Behind each port of a patch panel, eight solid wires are punched into a block on the circuit board. Design that block; 480,000 a year.

Datum: board top, block centre. It holds eight bronze blades in a row along the panel's depth, at 3.8 mm pitch, each turned 45 degrees to its wire; successive pairs of blades turn opposite ways. A blade is 4 wide and 0.4 thick, 4.2 over its barbs. Its lower edge stands 1.0 above the board and its top at 11.8. A 0.8 mm tail goes down into a 1.1 mm hole in the board. The two prongs must be free to spread and twist, and the wire should stop 9 mm above the board. The wires are 22 to 26 AWG with insulation of about 1 mm or more.

An ordinary punch-down tool strikes with 150 N. The block may be 8 mm wide, so that cables pass beside it, and 35 long, as the jack with its shield begins 17.6 mm in front of the block's centre. It touches live metal: V-0. Boards are washed after soldering.

Glass-filled PBT, V-0, suits both the blow and the soldering. The block is injection moulded, 35 x 6.5 x 12.5 mm, and leaves room for cables on either side.

- **Wire slots:** 1.3 mm wide with a flared mouth. A ridge across the middle stops the wire at 9 mm.
- **Ribs:** two pairs per slot, 0.7 mm apart, pinch the insulation on both sides of the blade, so that movement of the wire doesn't work at the joint.
- **Blade seats:** 4.1 x 0.4 mm and 1.3 deep, so the barbs bite 0.05 a side. Above them each groove widens to 4.25 x 0.68 for the prongs to move. At 45 degrees a groove takes 3.5 mm of the 3.8 pitch.
- **Underside:** three feet with gaps 0.3 mm high between them let the wash through. The blow passes to the board by these feet and by the soldered tails.

All the slots and grooves open upward and the tail holes downward, so a plain two-part mould makes it, parted at the feet.

The model, in CadQuery:

```python
"""Punch-down block."""

import math

import cadquery as cq

BLADE_HOLE = 1.1
DRAFT = 0.5
BITE = 0.05
BLOCK_L = 35
BLOCK_W = 6.5
BLOCK_H = 12.5
WIRE_PITCH, WIRE_SLOT, WIRE_Z = 3.8, 1.3, 5.5
RIDGE_W, RIDGE_Z = 3.6, 9  # it stops the wire 6 above the prongs' roots
RIB_X, RIB_R, RIB_GAP = 2.4, 0.5, 0.7  # ribs that pinch the insulation on both sides of a blade
BLADE_W = 4
BLADE_T = 0.4
BLADE_Z = 1
SEAT_H = 1.3
BLADES = [((3.5 - i) * WIRE_PITCH, 45 if i // 2 % 2 else -45) for i in range(8)]  # pairs stand crosswise

half, flare = WIRE_SLOT / 2, 0.1
block = (
    cq.Workplane("XY")
    .sketch().rect(BLOCK_W, BLOCK_L).vertices().fillet(0.6).finalize()
    .extrude(BLOCK_H, taper=DRAFT)
)

# wire slots with a lead-in
slot = (
    cq.Workplane("YZ")
    .polyline([
        (-half, WIRE_Z), (half, WIRE_Z), (half + flare, BLOCK_H - 1),
        (half + 0.5, BLOCK_H), (-half - 0.5, BLOCK_H), (-half - flare, BLOCK_H - 1),
    ])
    .close()
    .extrude(BLOCK_W, both=True)
)
block = block.cut(cq.Workplane("XY").pushPoints([(0, y) for y, _ in BLADES]).eachpoint(slot.val()))

# washing gaps between three feet
gap_half, gap_h = 3.5 * WIRE_PITCH / 2, 0.3
gap_top = gap_half - gap_h / math.tan(math.radians(60))
gap = (
    cq.Workplane("YZ")
    .polyline([(-gap_half, 0), (gap_half, 0), (gap_top, gap_h), (-gap_top, gap_h)])
    .close()
    .extrude(BLOCK_W, both=True)
)
block = block.cut(
    cq.Workplane("XY").pushPoints([(0, -2 * WIRE_PITCH), (0, 2 * WIRE_PITCH)]).eachpoint(gap.val())
)

ridge = (
    cq.Workplane("XY", origin=(0, 0, WIRE_Z))
    .rect(RIDGE_W, len(BLADES) * WIRE_PITCH)
    .extrude(RIDGE_Z - WIRE_Z)
)
block = block.union(ridge)

rib = (
    cq.Workplane("XZ")
    .polyline([
        (0, WIRE_Z), (RIB_R + 0.03, WIRE_Z), (RIB_R - 0.03, BLOCK_H - 0.6),
        (RIB_R / 3, BLOCK_H - 0.2), (0, BLOCK_H - 0.2),
    ])
    .close()
    .revolve(360, (0, 0), (0, 1))
)
rib_y = RIB_GAP / 2 + RIB_R
rib_points = [(x, y + dy) for y, _ in BLADES for x in (-RIB_X, RIB_X) for dy in (-rib_y, rib_y)]
block = block.union(cq.Workplane("XY").pushPoints(rib_points).eachpoint(rib.val()))

# for each blade: a groove in which its prongs spread and twist, a seat for its barbs, a hole for its tail
blades = [cq.Location((0, y, 0), (0, 0, 1), angle) for y, angle in BLADES]
groove = (
    cq.Workplane("XY", origin=(0, 0, BLADE_Z + SEAT_H))
    .sketch().rect(BLADE_W + 0.25, BLADE_T + 0.28).vertices().fillet(0.2).finalize()
    .extrude(BLOCK_H, taper=-DRAFT)
)
seat = cq.Workplane("XY", origin=(0, 0, BLADE_Z)).rect(BLADE_W + 2 * BITE, BLADE_T).extrude(SEAT_H)
tail = cq.Workplane("XY").circle(BLADE_HOLE / 2).extrude(BLADE_Z)
for tool in (groove, seat, tail):
    block = block.cut(cq.Workplane("XY").pushPoints(blades).eachpoint(tool.val()))

result = block
```
